This plate closes the bottom of a waste grab's oil tank, an 860 mm drum that stands on it, and ties together the six bays that carry the tines. Each bay has two upright 20 mm cheeks with inner faces 200 mm apart, the bays are 60° apart, and the cheeks start 418 mm from the drum's axis and run outward past the plate; between them the tine's hub turns beyond a radius of 560 mm. The hinge pins, at 625 mm radius and 110 mm below the drum's lower edge, pull outward with up to 78 kN a bay, refuse strikes the plate from below, the oil must be drainable, a 160 mm strainer stands over the centre, and 40 are made a year.

Six outward pulls cancel if one plate joins all the bays, so I make the floor a single piece of 20 mm S355, laser cut. Slots 21 mm wide take the 20 mm cheeks and locate them for welding.

Between the cheeks the plate stops at 470 mm radius, well short of the turning hub. Outside each cheek it runs on to 590 mm as a horn, and curves in to 500 mm midway between bays. Each cheek thus has 52 mm of plate edge on one side and 172 mm on the other. Half a bay's pull, 39 kN, over those 224 mm is 174 N for each millimetre of joint.

The drain is a G3/4 thread 300 mm from the centre, clear of the strainer. The 20 mm thickness lets a socket plug lie sunk, out of reach of the refuse.

The part in CadQuery (millimetres):

```python
"""Floor, drawn up from its underside at z = 0; the drum's lower edge stands on it at z = 20."""

from math import cos, radians, sin, sqrt
import cadquery as cq

TINES = 6
SECTOR = 360 / TINES
SLOT_PLAY = 1
G34 = (26.441, 1.814)
DRUM_R = 430
FLOOR_T = 20
FLOOR_BAY = 470
FLOOR_HORN = 590
FLOOR_WAIST = 500
HORN_W = 20
BAY_W, CHEEK_T = 200, 20
DRAIN_AT = (0, -300)
CHEEK_IN = sqrt(DRUM_R**2 - (BAY_W / 2) ** 2)
BAY_OUT = BAY_W / 2 + CHEEK_T


def polar(r, angle, about=(0, 0)):
    return about[0] + r * cos(radians(angle)), about[1] + r * sin(radians(angle))


def in_bay(k, r, across):
    return polar(across, SECTOR * k + 90, polar(r, SECTOR * k))


inner, outer = BAY_W / 2 - SLOT_PLAY / 2, BAY_OUT + SLOT_PLAY / 2
slot = [(FLOOR_BAY, inner), (CHEEK_IN, inner), (CHEEK_IN, outer), (FLOOR_HORN, outer), (FLOOR_HORN, outer + HORN_W)]
bay = [(r, -t) for r, t in reversed(slot)] + slot

outline = cq.Workplane("XY").moveTo(*in_bay(0, *bay[0]))
for k in range(TINES):
    for r, t in bay[1:]:
        outline = outline.lineTo(*in_bay(k, r, t))
    outline = outline.threePointArc(polar(FLOOR_WAIST, SECTOR * (k + 0.5)), in_bay(k + 1, *bay[0]))

result = outline.close().moveTo(*DRAIN_AT).circle(G34[0] / 2).extrude(FLOOR_T)
```
